At the back of a delivery robot's shelves, a column leads the cables from the base up to the screen head and braces the top shelf. Heights are from the floor: it is fastened in front, by a welded-on tab, to a cross member centred at 346.8 mm, is tied to the side frames by two arms welded to its sides at 941 to 951 mm, passes the deck's underside at 356.8 mm, and must end below the head's seat at 966 mm, taking at most 25 mm of the shelves' depth. It has to pass eight thin wires and a USB cable with its plug, keep spilt soup out, and stand a backward push of 50 N at the top; 200 are needed a year.

Cable duct and brace can be one tube: 40 x 20 x 1.5 mm in S235, sawn to 631 mm, and powder coated once the tab and arms are welded on. The 20 mm side lies along the shelves' depth, to save tray room. The bore of 37 x 17 mm passes a USB plug, about 16 x 8 mm, lying flat.

It runs from 334 to 965 mm. The top stays 1 mm below the head's seat, and the foot opens 23 mm below the deck's underside, so the cables come out inside the dry base. The tube has no holes in its sides where soup could enter.

If it stood alone, 50 N at the top would bend it with about 31 N m. Over 1,120 mm³ in its weaker direction that is 28 MPa, and its ties at the top lower this further.

CAD program (CadQuery, mm):

```python
"""Column. z = 0 is its foot, 334 mm above the floor; x runs along the shelves' depth."""

import cadquery as cq

TUBE_WALL = 1.5
TUBE_R = 2
COLUMN_W, COLUMN_T, COLUMN_Z, COLUMN_GAP = 40, 20, 334, 1
SHELF_TOPS = (565, 772, 966)
COLUMN_L = SHELF_TOPS[-1] - COLUMN_GAP - COLUMN_Z


def tube(width, height, length):
    """EN 10305-5 rectangular tube."""
    bore = (
        cq.Workplane("XY")
        .rect(width - 2 * TUBE_WALL, height - 2 * TUBE_WALL)
        .extrude(length)
        .edges("|Z")
        .fillet(TUBE_R - TUBE_WALL)
    )
    return (
        cq.Workplane("XY")
        .rect(width, height)
        .extrude(length)
        .edges("|Z")
        .fillet(TUBE_R)
        .cut(bore)
    )


column = tube(COLUMN_T, COLUMN_W, COLUMN_L)

result = column
```
